The plunger of a pipette comes to rest against a fixed ledge, and that position sets the dose: 0.06 mm of error uses up the whole tolerance. Your part forms the stop at the plunger rod's lower end.

Measure downward from the stop face. The ledge above it has a 4.25 mm hole for the 4 mm stainless rod. The rod ends at 7.5, is knurled there, and has a groove 3 mm in diameter from 1.4 to 3.0. Below, a piston head rests against your part. Its nose is 4.0 mm wide at most, its tip is at 9.0, and its flange starts at 14. It pushes up with about 9 N and must come away freely.

In assembly, a 4 mm hexagon key from below must hold the rod while an M3 locknut is tightened at its top. Pulling off the button puts 40 N on the rod. The surrounding bore is 11.6 mm. Steam at 121 °C; 20,000 a year.

The stop must neither creep along the rod nor change in steam. I mould it in PPSU directly onto the finished rod, which stands in the mould as an insert. Plastic fills the groove and the knurl, so pull and torque are both held without a fastener. At 40 N, the plastic ring in the groove sees 40/(π x 4 x 1.6) = 2 MPa in shear.

The bush is 12.5 mm long and tapers from 8.4 mm to 8.2 mm at the stop face. That leaves an even wall of about 2.1 mm round the rod and ample room in the bore.

The lower end has a hexagon socket, 4.1 mm across flats and 3.5 mm deep. It takes the key first and the piston head's nose for the rest of its life. A countersink leads both in. Its floor is at 9.0, with 1.5 mm of plastic left below the rod. The gate is at this end, so the stop face stays clean.

The part in CadQuery (millimetres):

```python
"""Stop bush. Moulded onto the rod; its top is the upper stop. Its socket takes the key that holds the rod while the locknut at its top is tightened,
and afterwards the piston head's nose. Z counts upward from the bush's lower end, so the stop face is at Z = 12.5."""

from math import cos, radians, tan
import cadquery as cq

DRAFT = 0.5
LEAN = tan(radians(DRAFT))
LEDGE_H = 58
HEAD_NOSE_R = 2
ROD_D = 4
ROD_GRIP = 7.5
ROD_SHOULDER_H = 140
ROD_THREAD = 3
ROD_SPIGOT_L = 7.5
ANCHOR_AT = 4.5
ANCHOR_D = 3
ANCHOR_L = 1.6
STOP_R, STOP_L, STOP_SOCKET, STOP_HEX = 4.2, 12.5, 3.5, 4.1  # takes a 4 mm hexagon key, ISO 2936
ROD_H = LEDGE_H - ROD_GRIP
ROD_L = ROD_SHOULDER_H + ROD_SPIGOT_L - ROD_H


def groove(r, start, d, long):
    """The corners of a square groove in a rod's half section."""
    return (r, start), (d / 2, start), (d / 2, start + long), (r, start + long)


def make_plunger_rod():
    """A knurl and a groove anchor the stop bush against turning and pulling; the spigot at its top takes the button and the locknut."""
    r, shoulder = ROD_D / 2, ROD_L - ROD_SPIGOT_L
    return (
        cq.Workplane("XZ")
        .polyline([(0, 0), (r, 0), *groove(r, ANCHOR_AT, ANCHOR_D, ANCHOR_L), (r, shoulder), (ROD_THREAD / 2, shoulder), (ROD_THREAD / 2, ROD_L), (0, ROD_L)])
        .close()
        .revolve(360, (0, 0), (0, 1))
        .faces("<Z or >Z")
        .edges("%CIRCLE")
        .chamfer(0.3)
    )


socket = (
    cq.Workplane("XY")
    .polygon(6, (STOP_HEX + 2 * STOP_SOCKET * LEAN) / cos(radians(30)))
    .extrude(STOP_SOCKET, taper=DRAFT)
)

result = (
    cq.Workplane(obj=cq.Solid.makeCone(STOP_R, STOP_R - STOP_L * LEAN, STOP_L))
    .cut(socket)
    .cut(cq.Workplane(obj=cq.Solid.makeCone(HEAD_NOSE_R + 0.8, HEAD_NOSE_R, 0.8)))
    .cut(make_plunger_rod().translate((0, 0, STOP_L - ROD_GRIP)))
)
```
